Latches and stays are mounted on the cabin side of a double acrylic pane. This piece lies on the weather side and gives their screws something to bite in, since acrylic cracks if it is threaded.

- The panes are 6 mm thick together, flat here, with two 7.5 mm holes 20 mm apart.
- Two 3.5 x 13 tapping screws come from the cabin. Their heads seat 7 mm above the pane's cabin face.
- On that face lie a 1.25 mm rubber strip and a 0.3 mm push-on ring for a 7 mm shaft at each hole. The rings hold this piece until the screws go in.
- Nothing may stand more than 4 mm out of the cabin face.
- An O-ring, 7 x 2, seals each hole on the weather side.
- Pulling on a latch's handle loads a screw with up to 250 N.
- Nothing may be undone from outside. Service is from -30 to 60 °C.
- 40,000 a year.

One moulding in PA6-GF30 does it: a plate with two hollow pins. The plate is 40 x 17 x 4 mm with rounded edges.

The pins are 7 mm across for the rings and O-rings, with 0.5 mm of play in the holes. They reach 9 mm below the plate, so they pass the panes and stand 3 mm out, enough for strip and ring and inside the 4 mm limit. The screw then has 9 mm in the pin, its point included. Round the thread the pin's wall is about 29 mm², so 250 N gives 9 MPa.

Round each pin is a gland, 12.5 mm across and 1.5 mm deep, which squeezes the 2 mm cord by a quarter. The 2.9 mm pilot hole stops level with the gland's floor. That leaves 2.5 mm of closed plastic above it, so no water and no tool gets in from outside.

The parting line is at the face on the pane, and pins and pilots have draft.

CAD program (FreeCAD, mm):

```python
"""Fixing cap. Lies outside on the panes; its hollow pins pass through both and take the screws.

z = 0 is the panes' weather face and z points out of the vehicle, so the cabin face is at z = -6.
"""

from math import radians, tan

import FreeCAD as App
import Part
from FreeCAD import Vector

DRAFT = 1
SCREW_PITCH = 20
PIN_D = 7
PIN_L = 9
PILOT = 2.9
PILOT_L = 10.5
CAP_L, CAP_W, CAP_T = 40, 17, 4
CAP_R = 6
GLAND_D = 12.5
GLAND_DEPTH = 1.5

X = Vector(1, 0, 0)
Z = Vector(0, 0, 1)


def drafted(d, length, bevel=0):
    """A pin or cored hole of that mean diameter, which narrows upward by half the usual draft."""
    slope = tan(radians(DRAFT / 2))
    lean = length / 2 * slope
    tip = d / 2 - lean
    points = [(0, 0), (d / 2 + lean, 0)]
    if bevel:
        points += [(tip + bevel * slope, length - bevel), (tip - bevel, length)]
    else:
        points.append((tip, length))
    points += [(0, length), (0, 0)]
    profile = Part.Face(Part.makePolygon([Vector(x, 0, z) for x, z in points]))
    return profile.revolve(Vector(0, 0, 0), Z, 360)


def ridge(width, length):
    """A bar along x, centred on the origin, whose long sides lean inward as the cap's do."""
    lean = CAP_T * tan(radians(2 * DRAFT))
    x, y = -length / 2, width / 2
    profile = Part.makePolygon([
        Vector(x, -y, 0),
        Vector(x, y, 0),
        Vector(x, y - lean, CAP_T),
        Vector(x, -y + lean, CAP_T),
        Vector(x, -y, 0),
    ])
    return Part.Face(profile).extrude(Vector(length, 0, 0))


def screw_pair(body):
    return [body.translated(Vector(x, 0, 0)) for x in (-SCREW_PITCH / 2, SCREW_PITCH / 2)]


# Two crossed bars and a quarter cone in each corner
flat_l = CAP_L - 2 * CAP_R
flat_w = CAP_W - 2 * CAP_R
corner = Part.makeCone(
    CAP_R, CAP_R - CAP_T * tan(radians(2 * DRAFT)), CAP_T, Vector(0, 0, 0), Z, 90
)
corners = [
    corner.rotated(Vector(0, 0, 0), Z, angle).translated(
        Vector(sx * flat_l / 2, sy * flat_w / 2, 0)
    )
    for angle, sx, sy in ((0, 1, 1), (90, -1, 1), (180, -1, -1), (270, 1, -1))
]
cross_bar = ridge(CAP_L, flat_w).rotated(Vector(0, 0, 0), Z, 90)
cap = ridge(CAP_W, flat_l).multiFuse([cross_bar] + corners).removeSplitter()
top = max(cap.Faces, key=lambda face: face.CenterOfMass.z)
cap = cap.makeFillet(1.5, top.Edges)

# A gland round each pin takes the O-ring that keeps the weather out of the hole
gland = Part.makeCylinder(GLAND_D / 2, GLAND_DEPTH)
cap = cap.cut(screw_pair(gland))

pin = (
    drafted(PIN_D, PIN_L + GLAND_DEPTH, bevel=0.5)
    .rotated(Vector(0, 0, 0), X, 180)
    .translated(Vector(0, 0, GLAND_DEPTH))
)
cap = cap.multiFuse(screw_pair(pin)).removeSplitter()

pilot = drafted(PILOT, PILOT_L).translated(Vector(0, 0, -PIN_L))
cap = cap.cut(screw_pair(pilot))

result = cap
Part.show(result)
```
